Design the swivel post between a caravan mover and the tower that carries the drawbar. Heights count from the post's lower end, which stands on a bronze thrust washer.

- Lower bearing: a bronze bush with a 34 mm bore, up to 28.5 mm, greased at assembly.
- Above it the housing has a 38 mm bore, open at the top at 41.5 mm. Three 7 mm pins reach in at 34 mm, to 14 mm from the axis, to keep the post from lifting out while it turns.
- Grit must not fall into the bearing.
- Towers have a 25 mm bore. They start at 45.5 mm, rest on the post's top at 83.5 mm, and are locked by an M8 set screw at 51 mm, on the machine's side.
- Loads: 2,950 N down, and 1,760 N fore and aft at 124.5 mm.
- Slow turning, outdoors, 1,500 a year.

The pins need a groove, and that groove becomes the weak section. It is 8 mm high and 24.88 mm across, and its lower edge lies 94.5 mm below the pull: 166 N m, or 110 MPa. Round corners of 2 mm keep the peak down.

Below it the journal is 33.88 mm, with 0.12 mm of play in the bush. Above it a 37.6 mm flange, 2.5 mm thick, nearly fills the housing's bore and keeps grit off the grease. The rest is 24.88 mm, to enter any 25 mm tower.

For the lock screw there is a flat, 10 mm from the axis and 8.4 mm high, so the screw stops both turning and lifting. It lies on the side, where fore-and-aft bending is least while the machine pulls straight. The post turns with its tower, though, and after a quarter turn the flat takes the whole pull, 77.7 mm above its lower edge: 137 N m, or 103 MPa, still under the groove's 110. Even if its sharp corners treble that, this steel yields only near 1,000 MPa.

Bronze and grit wear soft steel, so I use 42CrMo4, hardened to 38 HRC and ground. It is turned from bar, then zinc-plated and baked to drive out hydrogen. The journal and the lower end, which rub on bronze, are masked from the zinc, which is soft and would rub off into the grease; there the grease keeps rust away.

CAD program (build123d, mm):

```python
"""Stem."""

from build123d import *

DECK_Z = 173
LIP_T = 5.5
SOCKET_Z = DECK_Z - LIP_T
KEEPER_Z = 204.5
THRUST_T = 3
STEM_Z = SOCKET_Z + THRUST_T
STEM_D, STEM_PLAY, STEM_TOP, STEM_FLAT = 25, 0.12, 254, (10, 8.4)  # the lock screw's flat lies on the side, where a straight pull strains it least
JOURNAL_D, NECK_W, NECK_R, SLINGER_D, SLINGER_T, SLINGER_R = 34, 8, 2, 37.6, 2.5, 1.2  # a greased journal, and a flange that keeps grit from it
LOCK_Z = 221.5

journal, shank, top = (JOURNAL_D - STEM_PLAY) / 2, (STEM_D - STEM_PLAY) / 2, STEM_TOP - STEM_Z
low, high = (KEEPER_Z - STEM_Z + k * NECK_W / 2 for k in (-1, 1))
with BuildPart() as stem:
    with BuildSketch(Plane.XZ) as half:
        Polygon((0, 0), (journal - 1, 0), (journal, 1), (journal, low), (shank, low), (shank, high), (SLINGER_D / 2, high), (SLINGER_D / 2, high + SLINGER_T), (shank, high + SLINGER_T),
                (shank, top - 1), (shank - 1, top), (0, top), align=None)
        for z, radius in ((low, NECK_R), (high, NECK_R), (high + SLINGER_T, SLINGER_R)):
            fillet(half.vertices().sort_by_distance((shank, z))[0], radius)
    revolve(axis=Axis.Z)
    with Locations((0, -STEM_FLAT[0], LOCK_Z - STEM_Z)):
        Box(STEM_D, STEM_D, STEM_FLAT[1], align=(Align.CENTER, Align.MAX, Align.CENTER), mode=Mode.SUBTRACT)

result = stem.part
```
